- Holds a vertical ball screw's lower bearings and its drive motor above a base plate.
- Datum: housing centre on the base's top face, x right, y rear, z up.
- Screw axis at (0, -82). Two angular contact bearings, 12 x 28 x 8, end at z 48 under a cap (M3, 36 mm circle). Below them come a 5 mm spacer, 17 mm across, and a lock nut, 22 mm across, which fills z 23 to 27; its socket is 29.1 mm across.
- Motor: 56 mm frame, shaft down, M4 screws and nuts on a 47.14 mm square, 38.1 mm pilot, 69 mm from the screw at 167.6° from x. It must move 4 mm along that line to tension the belt.
- Belt and pulleys run below z 21.5.
- Base screws M5 at (22, -92), (6, -57), (-47, -96), (-52, -42); 6 mm dowels at (-6, -55), (-35, -98).
- The ball nut comes down to z 60.
- Thrust up to 450 N. 300 a year.

The bearing seat must stay square to the base, and the motor must stay parallel to the screw. One piece of 6061-T6, milled from a block, gives both, with seat and motor slots cut together.

A 7 mm deck stands on four posts of 14 mm, its underside at 23 mm, so pulleys and belt run freely beneath. Two posts are stretched to take the dowels beside their screws.

The bearings sit in a 46 mm boss. Its bore is 15.8 mm deep for 16 mm of bearings, so a cap clamps the outer rings and not the boss. A 4 mm lip under them takes the downward thrust. Below the lip I sink a well 32 mm across and 5 mm deep, so the standard socket reaches the lock nut. The motor's pilot and screw holes are slots along the belt line, giving the 4 mm of travel.

The model, in build123d:

```python
"""Lift bracket. Carries the lift motor and the ball screw's fixed bearings, on four posts over the belt."""

import math
from build123d import *

BASE_T = 16
DOWEL_SLIP = 6.02
SCREW_Y = -82
SCREW_SEAT_Z = 64
LIFT_CENTRES = 69
LIFT_BELT_ANGLE = 167.6
DECK_Z = 46
DECK_T = 7
BOSS_D = 46
CAP_CIRCLE = 36
POST_D = 14
BRACKET_OUTLINE = [(-108, -67), (-68, -106.5), (34, -106.5), (34, -96), (14, -48), (-67, -27)]
BRACKET_POSTS = [(22, -92), (6, -57), (-47, -96), (-52, -42)]
BRACKET_DOWELS = [(-6, -55), (-35, -98)]  # beside the second and third post: they fix the bracket's place on the base
LIFT_SLIDE = (-1, 3)  # the motor's travel towards the screw
NEMA23_PITCH = 47.14
NUT_WELL_D = 32
NUT_WELL_H = 5
METRIC = {2.5: (0.45, 2.9, 5), 3: (0.5, 3.4, 6.5), 4: (0.7, 4.5, 8), 5: (0.8, 5.5, 9.5), 6: (1, 6.6, 11), 10: (1.5, 11, 18)}
LOW, HIGH = (Align.CENTER, Align.CENTER, Align.MIN), (Align.CENTER, Align.CENTER, Align.MAX)


def polar(r, angle, x=0, y=0):
    return x + r * math.cos(math.radians(angle)), y + r * math.sin(math.radians(angle))


def ring_of(r, count, start=0, x=0, y=0):
    return [polar(r, start + 360 * k / count, x, y) for k in range(count)]


def square_of(pitch, x=0, y=0, turn=0):
    return ring_of(pitch / math.sqrt(2), 4, 45 + turn, x, y)


def on_top(points, z):
    return [Location((x, y, z)) for x, y in points]


def beneath(points, z):
    return [Location((x, y, z), (180, 0, 0)) for x, y in points]


def drilled(places, d, depth):
    with Locations(*places):
        Cylinder(d / 2, depth, align=HIGH, mode=Mode.SUBTRACT)


def tapped(places, m, depth):
    """Blind threads, drilled three pitches deeper."""
    drilled(places, m, depth)
    drilled(places, round(m - METRIC[m][0] + 0.001, 1), depth + 3 * METRIC[m][0])


def seat(place, d, depth, lead=0.4):
    """A bore with a lead-in."""
    drilled([place], d, depth)
    with Locations(place):
        Cone(d / 2, d / 2 + lead, lead, align=HIGH, mode=Mode.SUBTRACT)


def slot_ends(points, travel, angle=0):
    return [[polar(way, angle, x, y) for way in travel] for x, y in points]


def slotted(slots, width, z, depth):
    with BuildSketch(Plane.XY.offset(z), mode=Mode.PRIVATE) as sketch:
        for a, b in slots:
            SlotCenterPoint((Vector(a) + Vector(b)) / 2, b, width)
    extrude(sketch.sketch, -depth, mode=Mode.SUBTRACT)


LIFT_MOTOR = polar(LIFT_CENTRES, LIFT_BELT_ANGLE, 0, SCREW_Y)
LIFT_MOTOR_SLOTS = slot_ends(square_of(NEMA23_PITCH, *LIFT_MOTOR, 45), LIFT_SLIDE, LIFT_BELT_ANGLE + 180)

deck, top = DECK_Z - BASE_T, SCREW_SEAT_Z - BASE_T
with BuildPart() as bracket:
    with BuildSketch(Plane.XY.offset(deck)):
        Polygon(*BRACKET_OUTLINE, align=None)
        fillet(vertices(), 5)
    extrude(amount=-DECK_T)
    with BuildSketch():
        with Locations(*BRACKET_POSTS[::3]):
            Circle(POST_D / 2)
        for post, dowel in zip(BRACKET_POSTS[1:], BRACKET_DOWELS):
            SlotCenterPoint((Vector(post) + Vector(dowel)) / 2, dowel, POST_D)
    extrude(amount=deck - DECK_T)
    with Locations((0, SCREW_Y, deck)):
        Cylinder(BOSS_D / 2, top - deck - 0.2, align=LOW)
    seat(Location((0, SCREW_Y, top - 0.2)), 28, 15.8)
    drilled(on_top([(0, SCREW_Y)], deck + 5), 24, 5 + DECK_T)
    drilled(beneath([(0, SCREW_Y)], deck - DECK_T), NUT_WELL_D, NUT_WELL_H)
    slotted(slot_ends([LIFT_MOTOR], LIFT_SLIDE, LIFT_BELT_ANGLE + 180), 38.5, deck, DECK_T)
    slotted(LIFT_MOTOR_SLOTS, METRIC[4][1], deck, DECK_T)
    drilled(beneath(BRACKET_DOWELS, 0), DOWEL_SLIP, 9)
    tapped(on_top(ring_of(CAP_CIRCLE / 2, 4, 0, 0, SCREW_Y), top - 0.2), 3, 7)
    tapped(beneath(BRACKET_POSTS, 0), 5, 12)

result = bracket.part
```
